A floor-standing gantry has a flat-bottomed rail beam, 200 mm wide, with a sheet-steel cable tray beside it, and this part supports both at one level. Measured across the beam from its middle, two M8 screws at ±27.5 mm pass down through a spacer, 150 x 70 mm, into a foot, and their heads must lie under the beam. Clamps on both sides of the beam pull down with M6 screws at ±107.5 mm, two a side and 40 mm apart along the beam. The tray's floor is level with the beam's underside, spans 118 to 300 mm, and takes M5 screws at 135 and 255 mm. The beam brings up to 1.2 kN and the tray 50 N, indoors; one in four has no foot and hangs from the clamps. We need 40 a year.

Beam and tray sit at one level, so a single flat bar can carry both. It is sawn from 70 x 12 mm 6061, which matches the spacer's width, then drilled, counterbored and tapped, and anodised.

It runs from -115 mm, just past the clamp screws, to 270 mm, 15 mm past the last tray screw. The tray end overhangs the spacer by 180 mm to that screw. There 50 N makes 9 N m, which is about 5 MPa in the bar and 0.14 mm of sag.

The M8 heads are 8 mm high and lie in counterbores 8.5 mm deep, so the beam rests on the bar and not on the screws. That leaves 3.5 mm under each head. The clamp and tray threads go right through, which gives them the full 12 mm and lets chips fall out. The copy without a foot simply leaves its M8 holes empty.

CAD program (CadQuery, mm):

```python
"""Tray saddle. A saddle that runs on under the cable tray."""

import cadquery as cq

CLEAR = {3: 3.4, 4: 4.5, 5: 5.5, 6: 6.6, 8: 9}
SINK = {6: 11, 8: 15}
SINK_M8 = 8.5

MOUNT_PITCH = 110
SADDLE = (230, 70, 12)
TOE_SCREW_Y = 107.5
TOE_PITCH = 40
TRAY_SCREW_Y = (135, 255)

TRAY_SADDLE_ENDS = (-SADDLE[0] / 2, TRAY_SCREW_Y[1] + 15)

result = (
    cq.Workplane("XY", origin=(TRAY_SADDLE_ENDS[0], 0, 0))
    .box(TRAY_SADDLE_ENDS[1] - TRAY_SADDLE_ENDS[0], SADDLE[1], SADDLE[2], centered=(False, True, False))
    .faces(">Z")
    .workplane(origin=(0, 0, SADDLE[2]))
    # M8 mounting screws, counterbored
    .pushPoints([(-MOUNT_PITCH / 4, 0), (MOUNT_PITCH / 4, 0)])
    .cboreHole(CLEAR[8], SINK[8], SINK_M8)
    # M6 toe screw threads
    .rarray(2 * TOE_SCREW_Y, TOE_PITCH, 2, 2)
    .hole(6)
    # M5 tray screw threads
    .pushPoints([(x, 0) for x in TRAY_SCREW_Y])
    .hole(5)
)
```
